- A permanent hinge pin between a bolt cutter's handle and its adjusting link.
- Datum: the link's upper face; depths run downward.
- Upper cheek of the link: 0 to 3.4 mm, bore 5.1 mm.
- Handle web: 6 mm thick, in the slot from 3.4 to 9.6 mm, bore 5.1 mm.
- Lower cheek: 9.6 to 13 mm, bore 4.1 mm.
- It is put in from above and closed from below. The link must still swing through about 8° afterwards.
- Sideways load from the web: 1.7 kN in a cut, and up to 4.7 kN when the handles are forced wide open.
- Painted together with the handle; 50,000 a year.

Closing an ordinary rivet would squeeze the cheeks onto the web and lock the hinge. This one has a step. Its 5 mm shank is 9.6 mm long and stands on the lower cheek's inner face, so the closing force passes down the shank and the slot stays open.

Only a 4 mm tail goes through the lower cheek. Its end is hollow, 2.6 mm inside, and is rolled over into a rim 6.2 mm across. Rolling takes little force, so the shank doesn't swell in its bore. That calls for soft wire, C10C, cold headed with a low head of 9 × 2 mm.

Soft wire has its price. If the cheeks share 4.7 kN equally, the 4 mm section sees 2.35 kN / 12.6 mm², about 190 MPa in shear. That is near its limit, so forced opening must be tested. In a cut the figure is about 70 MPa.

CAD program (FreeCAD, mm):

```python
"""Rivet."""

import FreeCAD as App
import Part
from FreeCAD import Vector

HEAD_T = 13
SLOT_W = 6.2
RIVET_HEAD_D, RIVET_HEAD_H, RIVET_EDGE = 9, 2, 1.2
RIVET_D, RIVET_L, RIVET_TAIL_D = 5, (HEAD_T + SLOT_W) / 2, 4  # its shoulder stands on the lower cheek and keeps the slot open
RIVET_BORE, RIVET_RIM_D, RIVET_RIM_H = 2.6, 6.2, 1  # the hollow tail is rolled over lightly, so the shank doesn't swell

head = Part.makeCylinder(RIVET_HEAD_D / 2, RIVET_HEAD_H)
top = max(head.Faces, key=lambda f: f.CenterOfMass.z)
head = head.makeFillet(RIVET_EDGE, top.Edges)
shank = Part.makeCylinder(RIVET_D / 2, RIVET_L, Vector(0, 0, -RIVET_L))
tail = Part.makeCylinder(RIVET_TAIL_D / 2, HEAD_T, Vector(0, 0, -HEAD_T))

rim_end = Vector(0, 0, -HEAD_T - RIVET_RIM_H)
rim = Part.makeCylinder(RIVET_RIM_D / 2, RIVET_RIM_H, rim_end)
bore = Part.makeCylinder(RIVET_BORE / 2, 2 * RIVET_RIM_H, rim_end)

rivet = head.multiFuse([shank, tail, rim]).cut(bore).removeSplitter()
bottom = min(rivet.Faces, key=lambda f: f.CenterOfMass.z)
rivet = rivet.makeFillet(0.8 * RIVET_RIM_H, bottom.Edges)

result = rivet
Part.show(result)
```
